Two bearing housings carry the arm of a hand-slewed jib crane, and this upright joins them: their 118 mm flanges are 735 mm apart, each must reach at least 5 mm past the upright all round, and each has a 69.4 mm round spigot that enters its end. At rated load the upper bearing holds it with 17.4 kN, 63 mm above the centre of a tie that pulls its front with 21 kN; the tie is a closed tube 63.5 mm high and 38.1 mm wide with its top edge 709 mm above the lower end and a 60 mm strap on top, and a beam 120.65 mm high and 63.5 mm wide pushes against the front's foot. Seen looking out along the beam, the right side takes a junction box on two M5 screws, 40 mm apart at 560 mm, and a cable clip on another at 420 mm, 7.5 mm behind the middle, and the back an M5 earth screw at 715 mm; 300 a year, indoors.

Beam, tie and junction box all want a flat face, and the housings want a hollow end, so I use square tube: S355, 82.55 mm with a 6.35 mm wall, sawn to 735 mm. It is nominally 69.85 mm wide inside, which gives the 69.4 mm spigots about 0.2 mm a side. As sawn it can't be relied on to take them: the mill's tolerances, about 0.8 mm on the side and 0.5 mm on each wall, can make it up to 1.8 mm narrower, so that a spigot is 1.4 mm too big, and the tube's seam may stand proud inside. So both ends are bored to 70 mm, 22 mm deep, which gives the 20 mm long spigots at least 0.3 mm a side. In the narrowest tube this takes 1 mm off the middle of each wall and leaves 5.9 mm, enough for the earth screw's thread. Its rounded corners reach 53.1 mm from the axis. The flanges reach 59 mm, which leaves 5.9 mm for a 4 mm weld fillet.

Bending is mild, because the tie pulls close to the upper bearing: 17.4 kN x 63 mm / 41.7 cm³ = 26 MPa in the plain tube. The wall matters more for the front face, which the tie pulls outward between the corners and which must not give much.

The same wall holds the M5 threads for box, clip and earth screw, so no nuts are needed inside a tube that the housings close. A 6 mm hole in the front, at the middle of the tie's end, lets hot air out of the tie while it is welded shut.

The part in FreeCAD (millimetres):

```python
"""Post."""

import FreeCAD as App
import Part
from FreeCAD import Vector

UNDER_BEAM = 3500
COLUMN_TOP = UNDER_BEAM + 755
LOWER_BRACKET_TOP = UNDER_BEAM - 20
THRUST_T = 6
THRUST_SEAT_DEPTH = 4  # the thrust washer under the arm lies so deep in the bracket that carries it
THRUST_Z = LOWER_BRACKET_TOP - THRUST_SEAT_DEPTH
END_PLAY = 2
BUSH_WALL = 2
POST_W = 82.55
POST_WALL = 6.35
POST_R = 2 * POST_WALL
SPIGOT_BORE = 70  # just over the nominal inside: clears a narrow tube and its seam for the housings' 69.4 spigots
SPIGOT_BORE_L = 22  # the spigots are 20 long
TRACK_T = 10
HUB_H = 6
ARM_FOOT = THRUST_Z + THRUST_T + BUSH_WALL + HUB_H  # the beam lies on the lower housing's flange
ARM_HEAD = COLUMN_TOP - END_PLAY - BUSH_WALL - HUB_H
POST_Z = ARM_FOOT + TRACK_T
POST_L = ARM_HEAD - TRACK_T - POST_Z
BEAM_H = 120.65
TIE_H = 63.5
TIE_RISE = 588  # its top edge above the beam, at the post
TIE_TOP = UNDER_BEAM + BEAM_H + TIE_RISE
VENT_D = 6  # lets the tie breathe into the post while it is welded shut
VENT_Z = TIE_TOP - TIE_H / 2
LOOP_Z = UNDER_BEAM + 420
POST_CABLE_X = 20  # the clipped cable, behind the middle of the post's right side
BOND_Z = UNDER_BEAM + 715
BOX_Z = UNDER_BEAM + 550
BOX_FIXINGS = [(side * 20, 10) for side in (-1, 1)]
CARRIER_SCREW = 5
CLIP_REACH = 12.5  # cable to screw

# each seat: a point on the post's surface and the way into the wall
POST_SEATS = [(Vector(POST_CABLE_X - CLIP_REACH, POST_W / 2, LOOP_Z), Vector(0, -1, 0)),  # the loop's clip
              (Vector(POST_W / 2, 0, BOND_Z), Vector(-1, 0, 0)),  # bonding strap
              *[(Vector(-x, POST_W / 2, BOX_Z + z), Vector(0, -1, 0)) for x, z in BOX_FIXINGS]]


def rounded_bar(width, radius):
    """A square bar as long as the post, upright on the origin, with its long edges rounded."""
    bar = Part.makeBox(width, width, POST_L, Vector(-width / 2, -width / 2, 0))
    return bar.makeFillet(radius, [e for e in bar.Edges if e.Length > width + 1])


post = rounded_bar(POST_W, POST_R).cut(rounded_bar(POST_W - 2 * POST_WALL, POST_R - POST_WALL))

# both ends bored for the housings' spigots
post = post.cut([Part.makeCylinder(SPIGOT_BORE / 2, SPIGOT_BORE_L, Vector(0, 0, z)) for z in (0, POST_L - SPIGOT_BORE_L)])

# tapped for clip, bonding strap and junction box
holes = [Part.makeCylinder(CARRIER_SCREW / 2, 2 * POST_WALL, at - Vector(0, 0, POST_Z), inward)
         for at, inward in POST_SEATS]
holes.append(Part.makeCylinder(VENT_D / 2, 2 * POST_WALL, Vector(-POST_W / 2, 0, VENT_Z - POST_Z), Vector(1, 0, 0)))

result = post.cut(holes)
Part.show(result)
```
